This crank stores and releases the energy that closes a switch; 2,000 a year. Datum is its shaft centre, seen from the front, x right, y up, released. It turns 43° anticlockwise to charge.

- It runs on a bush 23 mm outside and 15 mm long.
- A spring fork with a 10.6 mm slot and a 10 mm pin acts at (−75.7, 38.6), with 2.2 kN, rising to 4.4 kN.
- A 20 mm lug on a 70 mm radius, now at 290°, turns it both ways with 31° free between. Peak torque is 177 N m.
- It drives a cam's 18 mm roller, now at (−72.4, −52.0), which circles (−60, −90). Once shut, it props the roller until a pawl has latched the cam.
- At the end of closing it pushes a damper in by 5.5 mm toward −17°, as far as (31.4, 44.1).
- Stops are 15.9 mm pillars at (−34.1, 43.1), released, and (90.0, 5.9), charged.

It works in dry gas and takes blows.

Five neighbours meet this crank in one plane, so it is a flat star, 10 mm thick to fit the spring's fork. At 2,000 a year investment casting gives the outline nearly finished. 42CrMo4 takes the blows, and nitriding hardens the faces that rub.

The spring arm is 30 mm wide and 85 mm long. The finger, 24 mm wide, takes the lug when charging: 177 N m / 66.5 mm = 2.7 kN. Where it leaves the 60 mm middle disc this bends it to about 100 MPa. The finger's other side also meets the charged stop. A heel of 11 mm radius, 31° of free travel away, takes the lug when closing. A nose of 16 mm radius rolls the shaft shut, and a small ear meets the damper.

A 36 mm hub stands out 5 mm on one side and gives the bush its 15 mm. The nose is milled, because its shape sets the closing motion. An 8 mm hole in the finger screws the crank down for that cut.

CAD program (CadQuery, mm):

```python
"""Operating crank. Loose on the lever shaft: an arm for the closing spring, a nose that drives the cam's roller, a finger and a heel for the lug, and an ear for the damper."""

from math import acos, asin, atan2, cos, degrees, dist, radians, sin
import cadquery as cq


def polar(angle, r, aside=0.0, about=(0, 0)):
    """The point r along a ray and aside of it, anticlockwise."""
    a = radians(angle)
    return about[0] + r * cos(a) - aside * sin(a), about[1] + r * sin(a) + aside * cos(a)


def heading(a, b):
    return degrees(atan2(b[1] - a[1], b[0] - a[0])) % 360


LEVER_AXIS = (60, 295)
MAIN_AXIS = (0, 205)
LOST_MOTION = 31
SHAFT_D = 20
PIN_D = 10
ARM_T = 10
ARM_R = 11
ROLLER_R = 9
SPRING_ARM, SPRING_ARM_ANGLE, SPRING_ARM_R = 85, 153, 15
CAM_ROLLER = polar(108, 40)
NOSE_R, NOSE_LEAN = 16, 16  # the nose ends beside the cam's roller, and props it while the pawl rises
DRIVE_ROLLER = (MAIN_AXIS[0] + CAM_ROLLER[0], MAIN_AXIS[1] + CAM_ROLLER[1])
NOSE = polar(heading(LEVER_AXIS, DRIVE_ROLLER) - NOSE_LEAN, -ROLLER_R - NOSE_R, about=(DRIVE_ROLLER[0] - LEVER_AXIS[0], DRIVE_ROLLER[1] - LEVER_AXIS[1]))
FINGER_ANGLE, FINGER_L, FINGER_R = 308, 92, 12
DRIVE_LUG_D = 20
DRIVE_LUG_R = 70
DRIVE_LUG_ANGLE = FINGER_ANGLE - degrees(asin((FINGER_R + DRIVE_LUG_D / 2) / DRIVE_LUG_R))
CRANK_HEEL = polar(DRIVE_LUG_ANGLE - LOST_MOTION, DRIVE_LUG_R, -DRIVE_LUG_D / 2 - ARM_R)
CRANK_BUSH = (23, SHAFT_D, 15)  # ISO 3547
CRANK_EAR, CRANK_EAR_R = polar(64, 52), 9
TOOLING_HOLE, TOOLING_HOLE_AT = 8, polar(FINGER_ANGLE, FINGER_L)  # the crank is screwed down by it for milling
CRANK_HUB_D = 36


def web(a, b):
    """A plate with the tangent outline round two (x, y, radius) eyes."""
    along = heading(a, b)
    turn = degrees(acos((a[2] - b[2]) / dist(a[:2], b[:2])))
    start = polar(along - turn, a[2], about=a)
    return (
        cq.Workplane("XY")
        .moveTo(*start)
        .lineTo(*polar(along - turn, b[2], about=b))
        .threePointArc(polar(along, b[2], about=b), polar(along + turn, b[2], about=b))
        .lineTo(*polar(along + turn, a[2], about=a))
        .threePointArc(polar(along + 180, a[2], about=a), start)
        .close()
        .extrude(ARM_T)
    )


def inside_corners(plate):
    """The upright edges of a plate where its outline turns inward."""
    solid = plate.solids().val()

    def turns_inward(edge):
        x, y, z = edge.Center().toTuple()
        return sum(solid.isInside(cq.Vector(*polar(a, 0.2, about=(x, y)), z)) for a in range(1, 360, 10)) > 19

    return plate.edges("|Z").filter(turns_inward)


blade = (
    cq.Workplane("XY")
    .circle(30)
    .extrude(ARM_T)
    .union(web((*polar(heading((0, 0), NOSE), 0, 14), NOSE_R - 3), (*NOSE, NOSE_R)))
    .union(web((*NOSE, ARM_R), (*CRANK_HEEL, ARM_R)))
    .union(web((0, 0, 16), (*CRANK_EAR, CRANK_EAR_R)))
)
for angle, length, r in ((SPRING_ARM_ANGLE, SPRING_ARM, SPRING_ARM_R), (FINGER_ANGLE, FINGER_L, FINGER_R)):
    blade = blade.union(web((0, 0, r), (*polar(angle, length), r)))
blade = inside_corners(blade).fillet(4.5)

hub = cq.Workplane("XY").circle(CRANK_HUB_D / 2).extrude(ARM_T - CRANK_BUSH[2])

crank = (
    blade.union(hub)
    .edges(cq.selectors.NearestToPointSelector((0, 0, 0)))  # the foot of the hub
    .fillet(3)
    .faces(">Z")
    .workplane(origin=(0, 0, ARM_T))
    .hole(CRANK_BUSH[0])
    .pushPoints([polar(SPRING_ARM_ANGLE, SPRING_ARM)])
    .hole(PIN_D)
    .pushPoints([TOOLING_HOLE_AT])
    .hole(TOOLING_HOLE)
)

result = crank
```
